- The fixed hook that a lever's roller pulls on to lock a drone's folding arm.
- Datum: the fold pin's axis; x along the open arm, mm.
- It sits in a pocket of the hinge base, x -53 to -7 and 12.2 wide, with its floor at y -66 and its rim at y -76. M5 threads in the floor at x -42 and -30. An M6 set screw at y -70 pushes it toward -x.
- The lever turns about (10, -95). Its 10 mm roller rests at (-18, -83.5) when shut and swings away toward -y.
- Closing must draw the arm home by 0.5 mm. No pull may turn the lever open.
- The position must adjust by 0.8 mm each way.
- The arm's face is at x 0.
- Pull at full thrust: 4.7 kN, from roller to lever pivot.
- Rain and crop chemicals. 1,600 a year.

A roller under 4.7 kN would dent soft steel, and the place is wet, so I mill the hook from 420 stainless and harden it.

The cam's radius about the lever's pivot grows by 0.5 mm between 184 and 166°, which draws the arm in. After that it stays constant, so a pull points straight at the pivot and can't turn the lever. The roller ends in a seat of its own radius.

The weakest place is the neck between that seat and the foot's inner corner: 6 mm deep and 12 mm thick. The pull passes 7.4 mm from its middle. Bending gives 483 MPa and tension 61 MPa, about 545 MPa, and somewhat more in the curve. Hardened 420 carries that.

The foot is 36.5 mm long in a 46 mm pocket, and its 6.6 mm holes let it slide 0.8 mm each way on M5 screws. The hook stands 0.3 mm clear of the pocket's rim, so only the foot bears.

The part in CadQuery (millimetres):

```python
"""Lock keeper."""

import math
import cadquery as cq

Y = cq.Vector(0, 1, 0)
CLEAR = {3: 3.4, 4: 4.5, 5: 5.5, 6: 6.6, 8: 8.4}
BASE_SIDES = (-76, -2)
LEVER_PIVOT = cq.Vector(10, -95, 0)
ROLLER_AT = cq.Vector(-18, -83.5, 0)
EAR_HALF = 6
ROLLER_D = 10
KEEPER_FOOT = (-47.5, -11)
KEEPER_SEAT = -66
KEEPER_END = -1
KEEPER_SCREWS = (-42, -30)
KEEPER_RAMP, KEEPER_DRAW = (166, 184), 0.5  # between these angles about the lever's pivot its cam draws the arm home
KEEPER_RELIEF = 0.3  # its hook stands clear of the base, so that only its foot bears


def sin(degrees):
    return math.sin(math.radians(degrees))


def cos(degrees):
    return math.cos(math.radians(degrees))


def polar(radius, degrees):
    return cq.Vector(radius * cos(degrees), radius * sin(degrees), 0)


KEEPER_R = 2.25
ROLLER_SEAT = ROLLER_D / 2 + 0.01
KEEPER_BACK = ROLLER_AT.y + ROLLER_SEAT


def make_lock_keeper():
    """A hardened hook, whose foot slides in the base's pocket. The roller climbs its cam, and ends on a dwell that no pull can turn it off."""
    inward = (LEVER_PIVOT - ROLLER_AT).normalized()
    touch = ROLLER_AT + inward * ROLLER_SEAT
    reach, (tail, toe), side = (touch - LEVER_PIVOT).Length, KEEPER_FOOT, BASE_SIDES[0] - KEEPER_RELIEF
    crest, entry = LEVER_PIVOT + polar(reach, KEEPER_RAMP[0]), LEVER_PIVOT + polar(reach - KEEPER_DRAW, KEEPER_RAMP[1])
    seat_middle = ROLLER_AT + (Y + inward).normalized() * ROLLER_SEAT
    dwell_middle = LEVER_PIVOT + (touch + crest - LEVER_PIVOT * 2).normalized() * reach
    return (
        cq.Workplane("XY")
        .workplane(offset=-EAR_HALF)
        .moveTo(entry.x, entry.y)
        .lineTo(entry.x + 4, entry.y - 4)
        .lineTo(KEEPER_END - 2, entry.y - 4)
        .lineTo(KEEPER_END, entry.y - 2)
        .lineTo(KEEPER_END, side)
        .lineTo(toe, side)
        .lineTo(toe, KEEPER_SEAT)
        .lineTo(tail, KEEPER_SEAT)
        .lineTo(tail, KEEPER_BACK)
        .lineTo(ROLLER_AT.x, KEEPER_BACK)
        .threePointArc((seat_middle.x, seat_middle.y), (touch.x, touch.y))
        .threePointArc((dwell_middle.x, dwell_middle.y), (crest.x, crest.y))
        .tangentArcPoint((entry.x, entry.y), relative=False)
        .close()
        .extrude(2 * EAR_HALF)
        .edges("|Z")
        .edges(cq.selectors.NearestToPointSelector((toe, side, 0)))
        .fillet(KEEPER_R)
        .copyWorkplane(cq.Workplane("XZ", origin=(0, KEEPER_BACK, 0)))
        .pushPoints([(x, 0) for x in KEEPER_SCREWS])
        .hole(CLEAR[6])
    )


result = make_lock_keeper()
```
